Should the vertical slide of a router run too far, a post at each end of its stroke has to stop it. The posts stand in a channel of the carriage, with the ball screw passing in front.

- Foot: the flat floor of the channel, in aluminium, with an M6 thread 15 mm deep.
- The screw is 16 mm in diameter, its axis 29 mm from the floor, so 21 mm of height is free.
- A urethane sleeve, 17 mm outside and 13.6 mm inside, is pushed over the post and takes the blow.
- At the lower end a bracket strikes it from 4 mm above the floor upward; at the upper end, a nut flange from 9 mm.
- Worst load: 2.2 kN sideways, with the motor stalled and the slide's weight on top.
- 400 a year.

Height is the tight limit. The post is 18 mm high, which leaves 3 mm to the ball screw and gives the nut flange 9 mm to strike. The screw's head must not stand out, so it sits flush in a counterbore 11 mm across and 6 mm deep.

I take bright S235 bar of 14 mm, drill and counterbore it, and face it to length; the outside needs no turning. The sleeve's bore is 0.4 mm smaller, so it grips.

An M6 screw clamps with about 9 kN. Against tipping that gives 9 kN × 7 mm = 63 N m, while 2.2 kN at 11 mm needs 24 N m. Friction alone holds only some 1.4 kN. A stalled motor can therefore shift the post by the hole's 0.3 mm of clearance, after which the screw takes the load in shear, at about 110 MPa.

CAD program (OpenSCAD, mm):

```openscad
// Z stop post.

$fn = 96;

eps = 0.01;

CLEAR = 6.6;       // M6
COUNTERBORE = 11;  // M6
Z_POST = [14, 18, 6];


// A flat-bottomed hole, down from z = 0.
module sink(d, depth) {
    translate([0, 0, -depth])
        cylinder(d = d, h = depth + eps);
}

module counterbored(depth, through) {
    sink(CLEAR, through);
    sink(COUNTERBORE, depth);
}

// Its screw's head lies flush with its end.
module stop_post(d, height, screw) {
    difference() {
        cylinder(d = d, h = height);
        translate([0, 0, height])
            counterbored(screw, height + eps);
    }
}


stop_post(Z_POST[0], Z_POST[1], Z_POST[2]);
```
